I need the fixed core of a drone's outrunner motor. All heights count up from the face that sits on the arm.

The arm offers three holes for M2.5 screws from below, on a 17 mm circle, and a 6.5 mm lead hole 10.5 mm from the axis, opposite one screw. The wound stator has a 12.04 mm bore and its core lies between 4.5 and 15.5 mm. The rotor's can, 31 mm across, starts at 3.5 mm.

A 4 mm shaft runs in two bearings, 4 × 9 × 4 mm. The lower one's bottom face is at 0.6 mm, the upper one's top face at 15.8 mm. Thrust of 11 N pulls the shaft up, and torque peaks at 0.25 N m. The stator's heat should reach the arm end. Rain gets in. 80,000 a year.

Both bearings and the stator must share one axis, or the rotor rubs and shakes. That points to a turned piece. Aluminium 6061-T6 is light, leads the stator's heat down and takes an anodised skin against rain.

A 12 mm tube carries the stator, which rests on a 13.6 mm collar at 4.5 mm. The flange is 31 mm across and 3 mm thick, so it clears the can by 0.5 mm.

The bearing seats are 9.02 mm, a sliding fit with room for retaining compound. Between them the bore narrows to 7.8 mm. Thrust pushes the lower bearing up against this shoulder: 11 N on 16 mm² is only 0.7 MPa. The upper bearing rests on its other end and carries the rotor's weight.

The three M2.5 threads go right through the flange. At peak torque each screw takes 0.25 / (3 × 0.0085) = 10 N sideways.

CAD program (build123d, mm):

```python
"""Motor base."""

import math
from collections import namedtuple
from build123d import *

LEAD_X = -10.5
LEAD_HOLE = 6.5
MOTOR_D, BASE_T, TUBE_D, TUBE_TOP, TUBE_BORE = 31, 3, 12, 15.8, 7.8
BEARING, BEARING_PLAY = (4, 9, 4), 0.02  # 684, with room for retaining compound
MOTOR_PCD, MOTOR_THREAD = 17, 2.5
STATOR_Z = (4.5, 15.5)
Bore = namedtuple("Bore", "at along d depth kind", defaults=["plain"])  # kind: plain, flat, tapped or reamed


def on_circle(d, count=3, first=0):
    return [(d / 2 * math.cos(a), d / 2 * math.sin(a)) for a in (math.radians(first + 360 * k / count) for k in range(count))]


def outline(points, corner=0):
    face = Face(Wire.make_polygon([(*p, 0) for p in points]))
    return face.fillet_2d(corner, face.vertices()) if corner > 0 else face


def drilled(bores):
    """What drills take out; a tapped hole has 0.8 of core hole beyond its thread."""
    tools = []
    for bore in bores:
        r, end = bore.d / 2, bore.depth
        if bore.kind == "tapped":
            tip = [(0.8 * r, end), (0.8 * r, end + 0.8), (0, end + 0.8 + 0.48 * r)]
        else:
            tip = [(0, end + 0.6 * r * (bore.kind != "flat"))]
        tools.append(Plane(bore.at, z_dir=bore.along) * turned([(0, 0), (r, 0), (r, end), *tip]))
    return tools


def turned(profile, corner=0):
    """A solid of revolution about z, from (radius, height) points."""
    return Solid.revolve(Plane.XZ * outline(profile, corner), 360, Axis.Z)


def cut(*tools):
    """Takes solids, or lists of them, out of the piece that is being built."""
    add([solid for tool in tools for solid in (tool if isinstance(tool, list) else [tool])], mode=Mode.SUBTRACT)


BEARING_R = (BEARING[1] + BEARING_PLAY) / 2
BEARING_ZS = (0.6, TUBE_TOP - BEARING[2])  # the shoulder between them takes the thrust from the lower and the weight from the upper
BASE_OUTSIDE = [(TUBE_D / 2 - 0.4, TUBE_TOP), (TUBE_D / 2, TUBE_TOP - 0.4), (TUBE_D / 2, STATOR_Z[0]), (6.8, STATOR_Z[0]), (6.8, BASE_T), (MOTOR_D / 2 - 0.2, BASE_T), (MOTOR_D / 2, BASE_T - 0.2), (MOTOR_D / 2, 0)]
UPPER_SEAT = [(BEARING_R + 0.3, TUBE_TOP), (BEARING_R, TUBE_TOP - 0.3), (BEARING_R, BEARING_ZS[1]), (TUBE_BORE / 2, BEARING_ZS[1])]
LOWER_SEAT = [(BEARING_R + 0.3, 0), (BEARING_R, 0.3), (BEARING_R, BEARING_ZS[0] + BEARING[2]), (TUBE_BORE / 2, BEARING_ZS[0] + BEARING[2])]
BASE_BORES = [Bore((x, y, 0), (0, 0, 1), MOTOR_THREAD, BASE_T + 1, "tapped") for x, y in on_circle(MOTOR_PCD)] + [Bore((LEAD_X, 0, 0), (0, 0, 1), LEAD_HOLE, BASE_T + 0.5)]

with BuildPart() as base:
    with BuildSketch(Plane.XZ):
        add(outline(BASE_OUTSIDE[::-1] + UPPER_SEAT + LOWER_SEAT[::-1]))
    revolve()
    cut(drilled(BASE_BORES))

result = base.part
```
